- Control surface at the rear of the right wing of a 600 g model aircraft, for pitch and roll.
- Datum: the inner end of the hinge line, which lies on the surface's top face and is 285 mm long. Going outwards it runs 7.5° forward of square to the flight direction.
- The wing's rear edge is square, 5 mm thick, and ends 0.25 mm ahead of the hinge line.
- The hinge is filament tape, 0.15 mm thick: a 25 mm strip across the top, and a 12 mm strip below that sticks to the wing's rear edge, to the upper strip through the gap, and to this surface's front edge.
- The trailing edge must lie 48 mm behind the hinge at the inner end and 33 mm at the wing tip, measured in the flight direction. Fixed wing begins 2 mm inboard.
- Neutral is 8° above the wing surface ahead. Travel is 40° up and down from there.
- A control horn, 1.5 mm thick, sits 36.8 mm out along the hinge. Its tab, 5 mm deep, reaches from 14 to 28 mm behind the hinge and must slide 1 mm each way before it is fixed.
- Hinge torque: 0.17 N m.
- Make 200 a year, as light as possible.

A flat plate of 5 mm foam board matches the wing's edge and weighs only a few grams, so it hardly loads the hinge or the aircraft's balance. The laser cuts the tapered outline.

Downward travel decides the front edge. With tape on both edges, 0.2 mm of the gap is left, and a square edge would strike the wing after about 10°, so a router cuts a 4.7 mm bevel at 45° underneath. With the 8° of raised neutral, this opens 53° for the 40° needed. A land of 0.3 mm stays at the top, beside the hinge line, and the front edge stands 0.25 mm behind that line.

The horn's slot goes right through and is 1.7 mm wide, 0.1 mm clear on each side. Its straight part runs from 13 to 29 mm behind the hinge. The tab can therefore slide 1 mm each way to set neutral before the glue takes.

The model, in CadQuery:

```python
"""Right elevon."""

from math import radians, tan
import cadquery as cq

BOARD = 5  # foam core between two kraft papers
GLUE = 0.1  # glue line, and play of a tab in its slot
HALF_SPAN = 380
LEADING_EDGE = (-0.5, 5)
CREASES = ((24, 17), (44.5, 37), (89, 63))
HINGE = (153.5, 103.5)
TRAILING_EDGE = (207, 136.5)
NOSE_CORNER_Z = 24  # where the front facet, drawn on, meets the leading edge
FACET_SLOPES = (22, 6, 0, -8)
ELEVON_X = 97
HINGE_GAP = 0.5  # the lower strip of tape fills it
BEVEL = 4.7  # at 45 degrees under the hinge
REFLEX = 8  # degrees above the rear facet: the elevon lies parallel to the underside, which trims the wing at about 12 m/s
HORN_X = 133.5
HORN_T = 1.5
HORN_TAB = (14, 28)
HORN_SET = 1  # the tab slides so far each way in its slot, which sets the reflex before the glue takes
HORN_SLOT_W = HORN_T + 2 * GLUE


def swept(line, x):
    """The y of a spanwise line at station x."""
    return line[0] + (line[1] - line[0]) * x / HALF_SPAN


def wing_corners(x):
    """The upper surface at station x, from the nose corner over the creases to the trailing edge."""
    corners = [cq.Vector(x, swept(LEADING_EDGE, x), NOSE_CORNER_Z)]
    for line, slope in zip((*CREASES, TRAILING_EDGE), FACET_SLOPES):
        y = swept(line, x)
        corners.append(cq.Vector(x, y, corners[-1].z + (y - corners[-1].y) * tan(radians(slope))))
    return corners


ROOT, TIP = wing_corners(0), wing_corners(HALF_SPAN)
FACETS = [cq.Plane(a, xDir=b - a, normal=(b - a).cross(c - a)) for a, b, c in zip(ROOT, TIP, ROOT[1:])]
REAR_FACET = FACETS[-1]


def height_on(plane, x, y):
    return plane.origin.z - (plane.zDir.x * (x - plane.origin.x) + plane.zDir.y * (y - plane.origin.y)) / plane.zDir.z


def wing_top(x, y):
    return min(height_on(facet, x, y) for facet in FACETS)


def hinge_point(x):
    return cq.Vector(x, swept(HINGE, x), wing_top(x, swept(HINGE, x)))


HINGE_AXIS = (hinge_point(HALF_SPAN) - hinge_point(0)).normalized()
HINGE_PLANE = cq.Plane(hinge_point(ELEVON_X), xDir=HINGE_AXIS, normal=REAR_FACET.zDir)
ELEVON_PLANE = HINGE_PLANE.rotated((REFLEX, 0, 0))


def horn_slot():
    """The centres of the slot's two ends, on the elevon."""
    x = ELEVON_PLANE.toLocalCoords(hinge_point(HORN_X)).x
    return cq.Vector(x, HORN_TAB[0] - HORN_SET), cq.Vector(x, HORN_TAB[1] + HORN_SET)


def make_left_elevon():
    corners = [(x, swept(line, x)) for x, line in ((ELEVON_X, HINGE), (HALF_SPAN, HINGE), (HALF_SPAN, TRAILING_EDGE), (ELEVON_X, TRAILING_EDGE))]
    flat = [ELEVON_PLANE.toLocalCoords(cq.Vector(x, y, height_on(ELEVON_PLANE, x, y))) for x, y in corners]
    front, rear = horn_slot()
    return (
        cq.Workplane("XY")
        .polyline([(corner.x, max(corner.y, HINGE_GAP / 2)) for corner in flat])
        .close()
        .moveTo(front.x, (front.y + rear.y) / 2)
        .slot2D(rear.y - front.y + HORN_SLOT_W, HORN_SLOT_W, 90)
        .extrude(-BOARD)
        .faces("<Z")
        .edges("<Y")
        .chamfer(BEVEL)
    )


result = make_left_elevon().mirror("YZ")
```
